The elbow of a spraying robot has a service opening at the back, through which cables are plugged and unplugged. Design its lid.

From the opening's centre:
- Opening: 190 mm wide, 120 mm high, corner radius 20 mm, in a flat rim 18 mm wide.
- Threads in the rim: eight M5, at (±104, ±22) and (±42, ±69).
- A sponge gasket lies under the lid. Spacer rings at the screws hold it at 2 mm.
- The inside may rise to 30 mbar above the outside.
- Paint mist, solvent and wash water reach the outer face.
- People handle it at every service.
- Make 200 a year.

A flat plate is enough here. At 30 mbar the opening pushes with 3,000 × 0.19 × 0.12 = 68 N, less than 9 N a screw. The lid only has to stay flat between screws at most 84 mm apart, so that the gasket seals all along.

I take 3 mm aluminium sheet, 5052-H32, and laser-cut it. No tool is needed for 200 a year, and the holes come with the outline.

The outline follows the rim: 226 × 156 mm with 38 mm corners, so the gasket is covered over its full 18 mm width. The eight holes are 5.5 mm, which gives each M5 screw 0.25 mm of play all round.

Tumbling takes the sharp edges off for the hands that lift it, and paint protects the face from solvent and wash water.

The model, in CadQuery:

```python
"""Elbow lid."""

import cadquery as cq

LID = 3
CLEARANCE = {3: 3.4, 4: 4.5, 5: 5.5, 6: 6.6, 8: 9, 10: 11, 12: 13.5, 16: 18}


def corners(x, y, at=(0, 0)):
    return tuple((at[0] + a * x, at[1] + b * y) for a, b in ((1, 1), (-1, 1), (-1, -1), (1, -1)))


HATCH_RIM = 18
ELBOW_HATCH = (190, 120)
ELBOW_HATCH_CORNER = 20
ELBOW_HATCH_SPOTS = (*corners(ELBOW_HATCH[0] / 2 + 9, 22), *corners(42, ELBOW_HATCH[1] / 2 + 9))

screw = 5

result = (
    cq.Workplane("XY")
    .box(ELBOW_HATCH[0] + 2 * HATCH_RIM, ELBOW_HATCH[1] + 2 * HATCH_RIM, LID, centered=(True, True, False))
    .edges("|Z")
    .fillet(ELBOW_HATCH_CORNER + HATCH_RIM)
    .cut(
        cq.Workplane("XY")
        .pushPoints(ELBOW_HATCH_SPOTS)
        .circle(CLEARANCE[screw] / 2)
        .extrude(LID)
    )
)
```
